Design the lengthwise member that joins a cart's deck to its axles. The cart has one on each side. Measure x from the rail's middle, forward positive, and z from its underside.

- Axle hangers, 60 mm long, are welded under it at x = −370 and 173.
- The deck's rim tubes, 25 mm in diameter, cross its top at x = ±370, z = 30. Threaded bosses of 20 mm stand on it at x = ±335.
- A battery tray's flange lies against its underside, held by M8 screws at x = −154 and 120. The screw heads must not stand above the rail.
- Guards stand beyond x = ±412 at the ends, and 195 mm out from the rail on its outer side. Their 19 mm arms are welded to the rail's outer side: square to it at x = ±105, and along it from x = ±217 outward.
- Worst load: 1.5 kN down on the boss at x = 335, with the arm swung over that corner.
- Damp warehouse floors; coated after welding.
- 40 pieces a year.

A 30 mm square tube fills the height between hangers and rim, and its flat faces take both without coping. I saw it to 770 mm, so that it reaches just past the rim tubes, and drill it in a jig. S235 is enough.

Each tray screw gets two holes: 15 mm in the upper wall, which lets the head through, and 9 mm in the lower wall, on which the head bears. Nothing stands above the rail, and the screw doesn't squeeze the tube flat.

Those holes make the weakest section. The load bends the rail by 1,500 N x 162 mm = 243 N·m at the front hanger, and by 219 N·m at the hole at x = 120. With 3 mm walls the drilled section has a modulus of about 1,450 mm³, so the stress is 151 MPa against a yield of 235.

The part in CadQuery (millimetres):

```python
"""Chassis rail. The origin is the middle of its length and section, 15 above the underside."""

import cadquery as cq

BOTH = (-1, 1)
CLEAR = {3: 3.4, 4: 4.5, 5: 5.5, 6: 6.6, 8: 9, 10: 11, 12: 13.5}

RAIL = 30
RAIL_WALL = 3
RAIL_CORNER = 4.5
RAIL_L = 770
TRAY_X = -17
TRAY_BOLT = 137

bore = (
    cq.Workplane("XY")
    .box(RAIL_L, RAIL - 2 * RAIL_WALL, RAIL - 2 * RAIL_WALL)
    .edges("|X")
    .fillet(RAIL_CORNER - RAIL_WALL)
)

rail = (
    cq.Workplane("XY")
    .box(RAIL_L, RAIL, RAIL)
    .edges("|X")
    .fillet(RAIL_CORNER)
    .cut(bore)
    .copyWorkplane(cq.Workplane("XY", origin=(0, 0, RAIL / 2)))
    .pushPoints([(TRAY_X + s * TRAY_BOLT, 0) for s in BOTH])
    .cboreHole(CLEAR[8], 15, RAIL / 2)  # the screw's head passes the upper wall and bears on the lower one
)

result = rail
```
